This removable cover shields the slewing motor and hoses on the right side of a demolition robot's turret.

Datum: slew axis and floor top; x ahead, y right, z up; angles from ahead to the right.
- A fixed skirt ends 0.5 mm below a seam along (x, z) = (320, 87), (152, 101), (88, 46), (−320, 98). Its outside there has a 297 mm radius, with a flat flank starting at y = 282, z = 18 and leaning inward 15 mm in 350.
- M8 posts at 27°, 77° and 155°, heights 105, 62 and 113.
- Lamp, 76 × 58 mm, at 36°, height 178. Its grille's M5 screws: 22.4°/139, 51°/150, 62°/220, 24.5°/206.
- The arm needs the room inside y = 68 ahead of x = 235, and y = 88 behind x = 190.
- The slewing motor, 112 mm across, stands at (−52, 195) and rises to z = 235.
- Falling rubble. 150 a year.

Rubble lands on this cover, and a fitter must lift it off, so it is one shell of 2 mm steel without seams. DC01 is drawn to shape, because wall and roof both curve; then it is trimmed and pierced.

The wall carries on from the skirt and tapers inward as it rises, except behind about 141°, where it leans up to 2° outward; so the shell is drawn along an axis whose top leans 5° to the rear. The roof climbs from about z = 245 at the front to about z = 340 at the back and falls about 6° outward, so water runs off and the motor has room under it. A 12 mm outside radius joins roof and wall.

The lamp's opening is two overlapping 80 mm round holes: a plain round punch makes it, and the grille frames it. Three 9 mm holes meet the posts and four of 5.5 mm take the grille.

The lower rim stops 0.5 mm above the seam, and the inner edge keeps to the arm's slot. The rims are too long to tumble, so they are brushed to a 0.3 mm break.

The part in build123d (millimetres):

```python
"""Turret cover right. The slew axis is z, and the top of the turret's floor lies at z = 422; y points left, so this cover lies at y < 0."""

import math
from collections import defaultdict
from functools import cache
from build123d import *

CLEAR = {3: 3.4, 4: 4.5, 5: 5.5, 6: 6.6, 8: 9, 10: 11, 12: 13.5}
EDGE_BREAK = 0.3  # on the cut edges of the large plates that a hand meets; they are too long to tumble, and are brushed
SHELL_T, SHELL_EDGE, DRUM_R, DRUM_KNUCKLE = 2, 12, 297, 505
DRUM_SKIRT = ((254, 406), (283, 440), (DRUM_R, 490))
DRUM_TOP = (790, 259, -49)  # height, radius and offset of the upper section
DRUM_ROOF, DRUM_CROWN, DRUM_FLAT = ((310, 648), (0, 738), (-318, 772)), 0.11, ((282, 440), (267, 790))
SEAM = ((320, 509), (152, 523), (88, 468), (-320, 520))
SLOT = ((320, 68), (235, 68), (190, 88), (-320, 88))
COVER_BOLTS = {"Front": (27, 527), "Side": (77, 484), "Rear": (155, 535)}
BEZEL_SCREWS = ((22.4, 561), (51, 572), (62, 642), (24.5, 628))  # angle and height
LAMP_HOLE, LAMP_HOLES = 80, ((32.5, 597), (38.5, 602))  # two overlapping round punches


def outline(*circles):
    """A face whose edge runs round circles (x, y, r) on their common tangents: left round r > 0, right round r < 0."""
    runs = []
    for (x0, y0, r0), (x1, y1, r1) in zip(circles, circles[1:] + circles[:1]):
        turn = math.atan2(y1 - y0, x1 - x0) - math.asin((r1 - r0) / math.hypot(x1 - x0, y1 - y0))
        out = Vector(math.sin(turn), -math.cos(turn))
        runs.append((Vector(x0, y0) + out * r0, Vector(x1, y1) + out * r1))
    edges = []
    for (a, b), (c, _) in zip(runs, runs[1:] + runs[:1]):
        edges.append(Edge.make_line(a, b))
        if (c - b).length > 1e-6:
            edges.append(Edge.make_tangent_arc(b, b - a, c))
    face = Face(Wire(edges))
    return face if face.normal_at().Z > 0 else -face


def corner(before, at, after, r):
    """The circle that rounds a corner with radius r."""
    u, v = (Vector(*at[:2]) - Vector(*before[:2])).normalized(), (Vector(*after[:2]) - Vector(*at[:2])).normalized()
    centre = Vector(*at[:2]) + (v - u).normalized() * (r / math.cos(math.radians(u.get_angle(v)) / 2))
    return centre.X, centre.Y, math.copysign(r, u.cross(v).Z)


def rounded(*points, r=0):
    """A polygon through (x, y) or (x, y, radius)."""
    return outline(*(corner(points[k - 1], p, points[(k + 1) % len(points)], p[2] if len(p) > 2 else r) for k, p in enumerate(points)))


def cut_edges(part):
    """The edges on both sides of a flat or bent plate, without those of its round holes."""
    beside, skins, left = defaultdict(list), [], set(part.faces())
    for face in part.faces():
        for edge in face.edges():
            beside[edge].append(face)
    while left:
        skins.append(skin := [left.pop()])
        for face in skin:
            smooth = {other for e in face.edges() for other in beside[e] if other in left and other.normal_at(e @ 0.5).dot(face.normal_at(e @ 0.5)) > 0.82}
            skin += smooth
            left -= smooth
    sides = [face for skin in sorted(skins, key=lambda skin: sum(f.area for f in skin))[-2:] for face in skin]
    return [edge for edge, faces in beside.items() if not edge.is_closed and sum(face in sides for face in faces) == 1]


def rim_breaks(shell):
    """The edge break along the trimmed rim of a drawn shell, as a wedge for each stretch between its creases."""
    wedges = []
    for edge in (e for e in cut_edges(shell) if e.length > 5):
        faces, steps, sections = [f for f in shell.faces() if edge in f.edges()], 8 + int(edge.length / 20), []
        for k in range(steps + 1):
            at = edge.position_at(0.5 + (edge.length - 1) * k / steps, PositionMode.LENGTH)
            first, second = (face.normal_at(at) for face in faces)
            out, across = (first + second).normalized(), (first - second).normalized()
            root = at - out * (EDGE_BREAK * first.dot(across))
            sections.append(Wire.make_polygon([root + across * 0.7, root - across * 0.7, root + out]))
        wedges.append(Solid.make_loft(sections))
    return wedges


def other_hand(piece, plane=Plane.XZ):
    with BuildPart() as part:
        add(mirror(piece, plane, mode=Mode.PRIVATE))
    return part.part


def seat(form, origin, way):
    """Where a ray from inside leaves a form: a place on its face, with z outward."""
    point, normal = max(form.find_intersection_points(Axis(origin, way)), key=lambda hit: (hit[0] - Vector(origin)).dot(Vector(way)))
    return Plane(point, x_dir=Vector(0, 0, 1).cross(normal), z_dir=normal)


@cache
def drum(inset):
    """The left half of the turret's outside, or with inset the room in it."""
    top_z, top_r, top_x = DRUM_TOP
    (y0, z0), (y1, z1) = DRUM_FLAT
    with BuildPart() as form:
        for z, r, x in ((DRUM_KNUCKLE, DRUM_R, 0), (top_z, top_r, top_x)):
            with BuildSketch(Plane.XY.offset(z)):
                with Locations((x, 0)):
                    Circle(r - inset)
        loft(ruled=True)
        with BuildSketch(Plane.XZ.offset(20)):
            with BuildLine():
                roof = ThreePointArc(*((x, z - inset) for x, z in DRUM_ROOF))
                Polyline(roof @ 1, ((roof @ 1).X, 300), ((roof @ 0).X, 300), roof @ 0)
            make_face()
        extrude(amount=340, dir=(0, 1, -DRUM_CROWN), mode=Mode.INTERSECT)
        fillet([e for e in form.edges() if e.bounding_box().min.Z > 620 and e.bounding_box().size.Y > 100], SHELL_EDGE - inset)
        with BuildSketch(Plane.XZ):
            with BuildLine():
                (r0, low), (r1, mid), (r2, high) = DRUM_SKIRT
                bulge = ThreePointArc((r0 - 1.7 * inset, low), (r1 - 1.2 * inset, mid), (r2 - inset, high))
                Polyline(bulge @ 1, (DRUM_R - inset, DRUM_KNUCKLE), (0, DRUM_KNUCKLE), (0, low), bulge @ 0)
            make_face()
        revolve(axis=Axis.Z)
        extrude(Plane.YZ * rounded((20, 300), (y0 - inset, 300), (y0 - inset, z0), (y1 - inset, z1), (20, z1)), 400, both=True, mode=Mode.INTERSECT)
    return form.part


def drum_seat(angle, z):
    return seat(drum(0), (0, 0, z), (math.cos(math.radians(angle)), math.sin(math.radians(angle)), 0))


def cover_seat(name):
    return drum_seat(*COVER_BOLTS[name])


def turret_shell(upper):
    """The shell above or below the seam, cut back to the arm's slot."""
    seam = [(x, z + (0.5 if upper else -0.5)) for x, z in SEAM]
    edge = 800 if upper else 300
    with BuildPart() as shell:
        add(drum(0))
        add(drum(SHELL_T), mode=Mode.SUBTRACT)
        extrude(Plane.XZ * rounded(*seam, (SEAM[-1][0], edge), (SEAM[0][0], edge)), 320, both=True, mode=Mode.INTERSECT)
        extrude(rounded(*SLOT, (SLOT[-1][0], 320), (SLOT[0][0], 320)), 800, mode=Mode.INTERSECT)
    return shell.part


@cache
def make_turret_cover_left(brushed=True):
    with BuildPart() as cover:
        add(turret_shell(True))
        with Locations(*(drum_seat(*at) for at in LAMP_HOLES)):
            Cylinder(LAMP_HOLE / 2, 30, mode=Mode.SUBTRACT)
        with Locations(*map(cover_seat, COVER_BOLTS)):
            Cylinder(CLEAR[8] / 2, 4 * SHELL_T, mode=Mode.SUBTRACT)
        with Locations(*(drum_seat(*at) for at in BEZEL_SCREWS)):
            Cylinder(CLEAR[5] / 2, 4 * SHELL_T, mode=Mode.SUBTRACT)
        if brushed:
            add(rim_breaks(cover), mode=Mode.SUBTRACT)
    return cover.part


@cache
def make_turret_cover_right(brushed=True):
    return other_hand(make_turret_cover_left(brushed))


result = make_turret_cover_right()
```
